The rotor core of our small DC motor is a stack of 24 of these sheets, 12 mm long in all. That makes 1.2 million a year, and the stack should reach assembly in one piece.

The core has three poles and turns inside magnets with a 23.8 mm bore. It is pushed along a 2.02 mm shaft onto a knurl with 2.10 mm crests, which must drive it with 0.062 N m.

Each pole carries a coil of fine wire, laid by a needle that enters between the poles. The coil is 1.7 mm thick on each side of the pole and 3.5 mm wide along it, starting 4.4 mm from the axis, with 0.9 mm of insulation between it and any iron. Each pole passes about 118 microwebers, reversing as the rotor turns at up to 9,940 rpm. Keep the iron under 1.8 T.

Reversing flux calls for thin, insulated silicon steel: M400-50A, 0.5 mm thick. The flux sets the tooth. At 5.6 mm wide in a 12 mm stack it carries 118 / 67.2 = 1.76 T away from the pegs and, as shown below, 1.78 T at them. That is just under the limit if the sheets' thin coating is neglected, so the flux is to be measured. The hub is 7.6 mm across, which leaves 5.55 mm of iron beside the 2.05 mm bore, nearly as much as in the tooth: 118 / 66.6 = 1.77 T.

The outside is 23 mm, for an air gap of 0.4 mm. Tooth, insulation and coil are 5.6 + 1.8 + 3.4 = 10.8 mm wide, and the pole shoe that backs them is 11.2 mm. Its inner face lies 8.8 mm out, where the insulated coil ends. Each shoe spans 96 degrees, so the wire needle has just over 4 mm between neighbours.

One half-sheared peg in each tooth, 1.52 mm across, presses into the 1.50 mm pit of the next sheet. If every sheet had pegs, each stack would also lock to the next one in the die. So one sheet in 24 has three 1.50 mm holes right through in place of its pegs and pits: it grips its neighbour's pegs and offers none to the next stack. Half of each hole and the pit at the stack's other end stay empty, which takes 1.5 x 0.5 = 0.75 mm² of iron from the tooth. A 5.5 mm tooth would then carry 118 / 65.25 = 1.81 T, over the limit. At 5.6 mm it carries 118 / (67.2 - 0.75) = 1.78 T, again without the coating. The insulators and coils must fit round this tooth, 0.1 mm wider than for one of 5.5 mm, which is asked of their designers. The blanking die then delivers whole stacks, and nobody handles single sheets.

The part in CadQuery (millimetres):

```python
"""Lamination."""

from math import cos, hypot, radians, sin
import cadquery as cq

CORE_BORE = 2.05
POLES = 3
LAMINATION_T = 0.5
LOCK_D, LOCK_PRESS, LOCK_H, LOCK_R = 1.5, 0.02, 0.25, 6.2  # half-sheared pegs interlock the stack in the die
ROTOR_D, CORE_HUB_D, TOOTH_W, SHOE_IN, SHOE_W, SHOE_TIP_R, SHOE_ARC = 23, 7.6, 5.6, 8.8, 11.2, 10.2, 96


def polar(radius, angle):
    return radius * cos(radians(angle)), radius * sin(radians(angle))


LOCK_AT = [polar(LOCK_R, k * 360 / POLES) for k in range(POLES)]


def make_pole():
    """One tooth with its shoe, along +x."""
    r, tooth, shoe, half = ROTOR_D / 2, TOOTH_W / 2, SHOE_W / 2, SHOE_ARC / 2
    side = [(0, tooth), (SHOE_IN, tooth), (SHOE_IN, shoe), polar(SHOE_TIP_R, half), polar(r, half)]
    return (
        cq.Workplane("XY")
        .polyline([(x, -y) for x, y in side])
        .threePointArc((r, 0), side[-1])
        .polyline(side[-2::-1], includeCurrent=True)
        .close()
        .extrude(LAMINATION_T)
        .edges("|Z")
        .filter(lambda e: hypot(e.Center().x, e.Center().y) > SHOE_TIP_R - 0.1)
        .fillet(0.3)
    )


def make_lamination():
    """A sheet with pegs and pits."""
    lamination = cq.Workplane("XY").circle(CORE_HUB_D / 2).extrude(LAMINATION_T)
    pole = make_pole()
    for k in range(POLES):
        lamination = lamination.union(pole.rotate((0, 0, 0), (0, 0, 1), k * 360 / POLES))

    bore = cq.Workplane("XY").circle(CORE_BORE / 2).extrude(LAMINATION_T)
    pegs = (
        cq.Workplane("XY")
        .pushPoints(LOCK_AT)
        .circle((LOCK_D + LOCK_PRESS) / 2)
        .extrude(LAMINATION_T + LOCK_H)
    )
    pits = cq.Workplane("XY").pushPoints(LOCK_AT).circle(LOCK_D / 2).extrude(LOCK_H)
    return lamination.cut(bore).union(pegs).cut(pits)


result = make_lamination()
```
